- One of two legs that hold the side suction cups of a robot's carton hand.
- Datum: flange axis (x = 0) and flange face (z = 0), z upward.
- Post: aluminium box section from x = −200 to −140 mm and 80 mm wide, ending at z = −590 mm. A leg stands on each 80 mm-apart face, joined for good.
- A support fork, 70 mm wide, passes between the legs below the post.
- Cup plate: rear face at x = −90 mm, from z = −877 to −753 mm, joined for good. Two cups centred at z = −815 mm, 55 mm outward of the post's face, pull up to 224 N.
- A cylinder's shelf meets the rear at x = −200 mm, z = −510 to −495 mm. It brings in up to 82 N m (estimate), shared with the post and the other leg.
- The hand's deck butts against the front at x = −140 mm, z = −520 to −510 mm.
- Carton: up to 20 kg, braked at 1 g, shared by both legs. Its bottom is at z = −920 mm, and the leg must stay above that.
- 400 a year.

The fork leaves only 5 mm each side, so nothing may project inward. A flat plate on the outer face of the post meets that, with no bend, boss or screw head.

Each leg takes 224 N from the cups and 20 × 9.81 / 2 = 98 N from the carton. At 225 mm below the post that is 322 × 0.225 = 72 N m. A 20 mm plate, 60 mm deep in that direction, has 12,000 mm³, which gives 6 MPa. Sideways it has 4,000 mm³, and the carton's 98 N gives 98 × 225 / 4,000 = 5.5 MPa. The cups are 45 mm outward of the leg's middle, and so also twist it by 322 × 0.045 = 14 N m, which adds 2 MPa of shear at 0.27 × 60 × 20² = 6,480 mm³. 6061 carries this once, even when softened by welding.

It must also carry it at every pick, and that sets the thickness. The carton pushes the leg to either side in turn, and the end of a long weld in aluminium bears only about 20 MPa over two million picks. A 10 mm plate has only 1,000 mm³ sideways. That gives 22 MPa each way, or 44 MPa in all, and the leg could crack where the post ends. At 20 mm it is 11 MPa in all, and still only 17 MPa with the 6 MPa of the other direction added.

The extra 10 mm is on the outside, away from the fork, and adds 0.9 kg a leg. The vacuum hose that is tied to the leg's outer face has to run 10 mm further out, which is asked of the hose's designer.

The leg starts at z = −420 mm and overlaps the post by 170 mm for its welds. Its rear edge is flush with the post, so the shelf can be welded straight across all three.

At the bottom a tongue 96 mm high reaches forward to the cup plate. It stops 14 mm short of the plate's ends, to leave room for the fillets. The leg ends 30 mm above the carton's bottom. Water-jet cutting finishes it, since it has no holes; a laser would leave a rough edge with burrs on 20 mm aluminium.

CAD program (build123d, mm):

```python
"""Pad leg. x and z are the brief's; y = 0 is a broad face of the plate, not the flange axis."""

import math
from typing import NamedTuple
from build123d import *

LEAD_IN = 0.5
PITCH = {3: 0.5, 4: 0.7, 5: 0.8, 6: 1, 8: 1.25, 10: 1.5, 12: 1.75, 16: 2, 20: 2.5, 30: 2, 45: 1.5}
FRAME_T = 10
PAD_LEG_T = 20  # the carton pushes the leg to either side at every pick; 10 could crack at the end of the post's welds
POST_X = (-200, -140)
PAD_LEG_Z, PAD_Z = (-890, -420), (-877, -753)  # two legs carry the side pads; the fork rises between them and under the post over its whole stroke
BLOCK_W = 60
CUP_H = 40
CARTON = ((20, 350), (-165, 165), (-920, -620))


def point(axis, level, at=(0, 0)):
    """The point at level along an axis; at holds the other two coordinates, in the order x, y, z."""
    others, k = list(at), "XYZ".index(axis[-1])
    return Vector(*others[:k], level, *others[k:])


def way(name):
    return point(name, -1 if name[0] == "-" else 1)


def facing(name, level, at=(0, 0)):
    """The place on a face that looks the named way."""
    return Plane(point(name, level, at), (0, 1, 0) if name[-1] == "X" else (1, 0, 0), way(name)).location


def rounded(points):
    """The corners of a polygon: (u, v) stays sharp, (u, v, radius) becomes the start, middle and end of an arc."""
    corners = []
    for before, here, after in zip(points[-1:] + points[:-1], points, points[1:] + points[:1]):
        if len(here) < 3 or not here[2]:
            corners.append([tuple(here[:2])])
            continue
        p = Vector(*here[:2])
        a, b = (Vector(*before[:2]) - p).normalized(), (Vector(*after[:2]) - p).normalized()
        half = math.radians(a.get_angle(b)) / 2
        leg, sag = here[2] / math.tan(half), here[2] / math.sin(half) - here[2]
        corners.append([(q.X, q.Y) for q in (p + a * leg, p + (a + b).normalized() * sag, p + b * leg)])
    return corners


def oblong(us, vs, radius=0):
    return rounded([(us[0], vs[0], radius), (us[1], vs[0], radius), (us[1], vs[1], radius), (us[0], vs[1], radius)])


def sketch(corners, place=lambda at: Vector(*at)):
    edges = []
    for corner, following in zip(corners, corners[1:] + corners[:1]):
        if len(corner) == 3:
            edges.append(Edge.make_three_point_arc(*map(place, corner)))
        if math.dist(corner[-1], following[0]) > 1e-6:
            edges.append(Edge.make_line(place(corner[-1]), place(following[0])))
    return Face(Wire(edges))


def prism(axis, corners, start, end, edge=0, mode=Mode.ADD):
    """An outline extruded along an axis; edge rounds both rims."""
    with BuildPart(mode=Mode.PRIVATE) as feature:
        extrude(sketch(corners, lambda at: point(axis, start, at)), end - start, way(axis))
        if edge:
            rims = feature.edges().group_by(Axis((0, 0, 0), way(axis)))
            fillet(rims[0] + rims[-1], edge)
    add(feature.part, mode=mode)


def spin(axis, profile, at=(0, 0), mode=Mode.ADD):
    """A profile of (radius, level) or (radius, level, fillet) revolved about an axis."""
    with BuildPart(mode=Mode.PRIVATE) as feature:
        revolve(sketch(rounded(profile), lambda p: point(axis, p[1], (at[0] + p[0], at[1]))), Axis(point(axis, 0, at), way(axis)))
    add(feature.part, mode=mode)


def cylinder(axis, d, start, end, at=(0, 0)):
    return Solid.make_cylinder(d / 2, abs(end - start), Plane(facing("+" + axis[-1], min(start, end), at)))


def rod(axis, d, start, end, spots=((0, 0),), mode=Mode.ADD):
    add([cylinder(axis, d, start, end, at) for at in spots], mode=mode)


def hole(axis, d, start, end, spots=((0, 0),)):
    rod(axis, d, start, end, spots, Mode.SUBTRACT)


class Bore(NamedTuple):
    """A milled round face or recess; inside "opening" there is air. A fit is finished to H7 and has a lead-in."""
    way: str
    top: float
    floor: float
    d: float
    spots: tuple = ((0, 0),)
    opening: float = 0
    fit: bool = False


class Flat(NamedTuple):
    """A milled oblong face or pocket."""
    way: str
    top: float
    floor: float
    us: tuple
    vs: tuple
    radius: float = 10


class Drill(NamedTuple):
    """A drilled hole; kind "flat" is a counterbore or spot face, "ream" a pin hole."""
    way: str
    top: float
    floor: float
    d: float
    spots: tuple = ((0, 0),)
    kind: str = "point"


class Tap(NamedTuple):
    """A tapped hole; its core hole ends at "drilled", or three pitches under the thread."""
    way: str
    top: float
    floor: float
    d: int
    spots: tuple = ((0, 0),)
    drilled: float = None

    @property
    def core(self):
        return Drill(self.way, self.top, self.floor + math.copysign(3 * PITCH[self.d], self.floor - self.top) if self.drilled is None else self.drilled, self.d - PITCH[self.d], self.spots)


def machine(cuts):
    small = []
    for cut in cuts:
        axis = cut.way[1]
        if isinstance(cut, Flat):
            prism(axis, oblong(cut.us, cut.vs, cut.radius), cut.top, cut.floor, mode=Mode.SUBTRACT)
            continue
        r, down = cut.d / 2, math.copysign(1, cut.floor - cut.top)
        wall = [(r, cut.top), (r, cut.floor)]
        if isinstance(cut, Tap) and cut.core.floor != cut.floor:
            wall += [(cut.core.d / 2, cut.floor), (cut.core.d / 2, cut.core.floor)]
        if isinstance(cut, Bore) and cut.fit:
            wall[:1] = [(r + LEAD_IN, cut.top), (r, cut.top + down * LEAD_IN)]
        with BuildPart(mode=Mode.PRIVATE) as tool:
            spin(axis, [(0, cut.top), *wall, (0, wall[-1][1])])
        tools = [Pos(point(axis, 0, at)) * tool.part for at in cut.spots]
        if isinstance(cut, Bore):
            add(tools, mode=Mode.SUBTRACT)
        else:
            small += tools
    if small:
        add(small, mode=Mode.SUBTRACT)


class Sheet(NamedTuple):
    """A piece of sheet whose base lies on a face that looks "way". Outline and holes are unfolded about sharp corners; each bend (side, outer face) folds up by 90 degrees."""
    t: float
    way: str
    level: float
    outline: list
    holes: tuple = ()  # (diameter, spots)
    windows: tuple = ()
    bends: tuple = ()  # side: "+U", "-U", "+V", "-V"
    cuts: tuple = ()  # drilled after bending

    @property
    def radius(self):
        return 1.5 * self.t

    @property
    def allowance(self):
        return math.pi / 2 * (self.radius + 0.43 * self.t)

    @property
    def setback(self):
        return self.radius + self.t - self.allowance / 2

    def flat(self, at):
        """Where a point of the sharp unfolding lies on the blank."""
        at = list(at)
        for side, face in self.bends:
            k, sign = "UV".index(side[1]), int(side[0] + "1")
            if sign * (at[k] - face) > 0:
                at[k] -= sign * 2 * self.setback
        return tuple(at)


PAD_X = CARTON[0][0] - CUP_H - BLOCK_W
PAD_LEG = Sheet(PAD_LEG_T, "+Y", 0, rounded([(POST_X[0], PAD_LEG_Z[0], 4), (POST_X[1], PAD_LEG_Z[0], 4), (POST_X[1], PAD_Z[0] + 14, 8), (PAD_X - FRAME_T, PAD_Z[0] + 14), (PAD_X - FRAME_T, PAD_Z[1] - 14), (POST_X[1], PAD_Z[1] - 14, 8),
                                           (POST_X[1], PAD_LEG_Z[1], 4), (POST_X[0], PAD_LEG_Z[1], 4)]))
sheet = PAD_LEG

axis, up = sheet.way[1], way(sheet.way)
place = lambda at: point(axis, sheet.level, sheet.flat(at))
with BuildPart(mode=Mode.PRIVATE) as blank:
    extrude(sketch(sheet.outline, place), sheet.t, up)
    for window in sheet.windows:
        extrude(sketch(window, place), sheet.t, up, mode=Mode.SUBTRACT)
    for d, spots in sheet.holes:
        hole(axis, d, sheet.level - sheet.t, sheet.level + sheet.t, [sheet.flat(at) for at in spots])
base, formed = blank.part, []
for side, face in sheet.bends:
    along = point(axis, 0, (1, 0) if side[1] == "U" else (0, 1))
    out = along * int(side[0] + "1")
    start = point(axis, sheet.level) + along * face - out * (sheet.radius + sheet.t)
    hinge = Axis(start + up * (sheet.radius + sheet.t), out.cross(up))
    flange = base.split(Plane(start + out * sheet.allowance, z_dir=out))
    base = base.split(Plane(start, z_dir=-out))
    root = base.faces().sort_by(Axis(start, out))[-1]
    formed += [Solid.revolve(root, 90, hinge), flange.translate(-out * sheet.allowance).rotate(hinge, 90)]
with BuildPart() as piece:
    add(base)
    if formed:
        add(formed)
    machine(sheet.cuts)

result = piece.part
```
